Side wall of a mobile robot's chassis, 400 a year. Positions run along the robot from the drive axle, rearward positive; heights are from the ground.

- Stands on the floor plate, top at 28 mm.
- Rests on a castor tower (top 94, from +193 to +319) and a wheel house (top 115, from -178 to -302).
- Holds the 12 mm tip of a rocker's pivot pin at -160, height 63. The pin's far end sits in a lug 67 mm further out. Load 0.9 kN, doubled on bumps.
- A 48 mm brake at 0, height 63, passes through the wall with the wheel motor's cable above it, and moves 8.4 mm up and down.
- Control units are screwed on with M4 at +71 and +173, height 74, and at -171 and -81, height 118.
- Cables are tied along the upper edge.
- The body's roof is at 176.

The wall has to join floor, tower and wheel house while letting a moving brake through. A flat 4 mm blank in mild steel does this without a bend, laser-cut and welded.

Its top is at 148 mm. Two fingers reach out to 296 mm each way and lie on the tower and the wheel house, and the foot fits between the two. This sets the wall's height and its place along the robot. Nothing on the flat blank sets its place across the robot or keeps it upright, so a jig must hold it there for welding.

The opening is 58 mm wide, 5 mm clear of the brake on each side, and reaches 112 mm. The raised brake tops out at 95, which leaves 16 mm for the cable. A 36 mm band of steel stays above, and none of the seven cable-tie slots cuts it.

The pin hole carries at most 1.8 kN / (12 x 4 mm) = 38 MPa. It is reamed in line with the lug after welding, because weld shrinkage would otherwise tilt the pin.

CAD program (FreeCAD, mm):

```python
"""Web. Lies in its own xy: x along the robot, y upward. Its fingers rest on a castor tower and a wheel house."""

import FreeCAD as App
import Part
from FreeCAD import Vector

SIDES = (1, -1)
FLOOR_Z, FRAME_T = 24, 4
FLOOR_TOP = FLOOR_Z + FRAME_T
WEB_TOP = 148
WEB_END = 296
WEB_TIES = (-225, -165, -95, 45, 95, 165, 225)
REAR_CASTOR_Y = 256
CASTOR_H = 88
TOWER_T = 6
TOWER_HALF = 63
TOWER_TOP = CASTOR_H + TOWER_T
HOUSE_HALF = 62
HOUSE_TOP = 115
POST_Y = 240
WHEEL_D = 126
AXLE_Z = WHEEL_D / 2
PIVOT_Y = -160
PIVOT_Z = AXLE_Z
PIN_TIP_D = 12
WAIST_W = 58
EAR = 6
COMPUTER_SIZE, COMPUTER_AT = (90, 80, 40), (122, 74)
LIFT_DRIVER_SIZE = (78, 38, 36)
LIFT_DRIVER_AT = (-126, 118)


def drill(x, y, d, depth):
    return Part.makeCylinder(d / 2, depth, Vector(x, y, 0))


def outline(points):
    corners = [Vector(x, y, 0) for x, y in points]
    return Part.Face(Part.makePolygon(corners + corners[:1]))


def rounded(w, h, r, x, y, depth):
    """A block centred on x, y with its upright edges rounded."""
    block = Part.makeBox(w, h, depth, Vector(x - w / 2, y - h / 2, 0))
    upright = [e for e in block.Edges if e.BoundBox.ZLength > depth / 2]
    return block.makeFillet(r, upright)


def slot(w, h, x, y, depth):
    """A round-ended block along x, centred on x, y."""
    r = h / 2
    a = w / 2 - r
    edges = [
        Part.LineSegment(Vector(x - a, y - r, 0), Vector(x + a, y - r, 0)).toShape(),
        Part.Arc(Vector(x + a, y - r, 0), Vector(x + a + r, y, 0), Vector(x + a, y + r, 0)).toShape(),
        Part.LineSegment(Vector(x + a, y + r, 0), Vector(x - a, y + r, 0)).toShape(),
        Part.Arc(Vector(x - a, y + r, 0), Vector(x - a - r, y, 0), Vector(x - a, y - r, 0)).toShape(),
    ]
    return Part.Face(Part.Wire(edges)).extrude(Vector(0, 0, depth))


rear, front = ([(s * leg, FLOOR_TOP), (s * leg, top), (s * WEB_END, top), (s * WEB_END, WEB_TOP - 12), (s * (WEB_END - 12), WEB_TOP)]
               for s, leg, top in ((1, REAR_CASTOR_Y - TOWER_HALF, TOWER_TOP), (-1, POST_Y - HOUSE_HALF, HOUSE_TOP)))
piece = outline(rear + front[::-1]).extrude(Vector(0, 0, FRAME_T))
piece = piece.cut(rounded(WAIST_W, 168, 26, 0, FLOOR_TOP, FRAME_T))  # passes the wheel's brake and lead
piece = piece.cut(drill(PIVOT_Y, PIVOT_Z, PIN_TIP_D, FRAME_T))
for y in WEB_TIES:
    piece = piece.cut(slot(12, 5, y, WEB_TOP - 8.5, FRAME_T))
for size, (y, z) in ((COMPUTER_SIZE, COMPUTER_AT), (LIFT_DRIVER_SIZE, LIFT_DRIVER_AT)):
    for s in SIDES:
        piece = piece.cut(drill(y + s * (size[0] / 2 + EAR), z, 4, FRAME_T))

result = piece.removeSplitter()
Part.show(result)
```
